- Job: one of two side members of a tabletop machine's base. It carries the feet and ties the front and rear cross rails together.
- Datum: the rail's front end, on its axis.
- Cross rails: 30 mm square, butting on the inner side, with axes 15 and 165 mm behind the datum. Each end is tapped M8 on its axis.
- Corner gussets: one M5 fixing each on the inner side, 72 and 108 mm behind the datum.
- Control plate, left rail only: two M5 fixings on top, 15 and 185 mm behind the datum.
- Feet: 20 mm discs underneath, centred 10 and 190 mm behind the datum.
- End caps: 30 mm square, with a barbed peg for a 7 mm hole, 8 mm long.
- Load: a share of 84 N machine weight, plus 20 N; on the left rail also 50 N down on the control plate.
- Indoors; 2 a year.

Fixings are wanted on two faces at odd places, so I take 30 mm slotted aluminium profile: its grooves accept M5 nuts anywhere. The load is trivial for this section.

The length is 200 mm, which puts each foot flush with an end. Each cross rail is held by an M8 button-head screw whose head lies inside the rail's inner groove, behind the lips. To reach its socket I drill 6.5 mm holes right through at 15 and 165 mm; a 5 mm key passes through them.

The profile's core is 6.8 mm. I ream both ends to 7 mm, 10 mm deep, so that the caps' barbs grip an even bore and the peg doesn't bottom. The key holes run right through, so one rail serves either side. Sawing, drilling and reaming suit two pieces a year.

The model, in OpenSCAD:

```openscad
// Side rail.

$fn = 96;

PROFILE = 30;
PROFILE_R = 2;
GROOVE_MOUTH = 8.2;
GROOVE_LIP = 2.1;
GROOVE_W = 16.5;
GROOVE_SIDE = 5;  // depth at which the groove's sides turn in at 45 degrees
GROOVE_DEPTH = 9;
CORE_D = 6.8;
CORNER_HOLE_D = 4.2;
CORNER_HOLE_PITCH = 23;
BASE_D = 200;
CROSS_RAIL_PITCH = 150;
CAP_SEAT_D = 7;  // reamed in the core
CAP_SEAT_L = 10;
KEY_HOLE = 6.5;  // through this rail, for the key of a cross rail's end screw
CROSS_RAILS_AT = [for (k = [0:1]) PROFILE / 2 + k * CROSS_RAIL_PITCH];  // along a side rail
eps = 0.01;

module groove() {
    face = PROFILE / 2;
    floor_w = GROOVE_W / 2 - (GROOVE_DEPTH - GROOVE_SIDE);
    half = [
        [face + eps, GROOVE_MOUTH / 2],
        [face - GROOVE_LIP, GROOVE_MOUTH / 2],
        [face - GROOVE_LIP, GROOVE_W / 2],
        [face - GROOVE_SIDE, GROOVE_W / 2],
        [face - GROOVE_DEPTH, floor_w]
    ];
    polygon(concat(half, [for (i = [len(half) - 1:-1:0]) [half[i][0], -half[i][1]]]));
}

module profile_section() {
    difference() {
        offset(r = PROFILE_R)
            square(PROFILE - 2 * PROFILE_R, center = true);
        for (a = [0:90:270])
            rotate(a) groove();
        circle(d = CORE_D);
        for (x = [-1, 1], y = [-1, 1])
            translate([x, y] * CORNER_HOLE_PITCH / 2)
                circle(d = CORNER_HOLE_D);
    }
}

// A length of profile along z; its cross holes run along x, from groove to groove.
module profile(length, cross_holes, hole_d) {
    difference() {
        linear_extrude(length) profile_section();
        for (z = cross_holes)
            translate([0, 0, z])
                rotate([0, 90, 0])
                    cylinder(d = hole_d, h = PROFILE, center = true);
    }
}

difference() {
    profile(BASE_D, CROSS_RAILS_AT, KEY_HOLE);
    for (z = [-eps, BASE_D - CAP_SEAT_L])
        translate([0, 0, z])
            cylinder(d = CAP_SEAT_D, h = CAP_SEAT_L + eps);
}
```
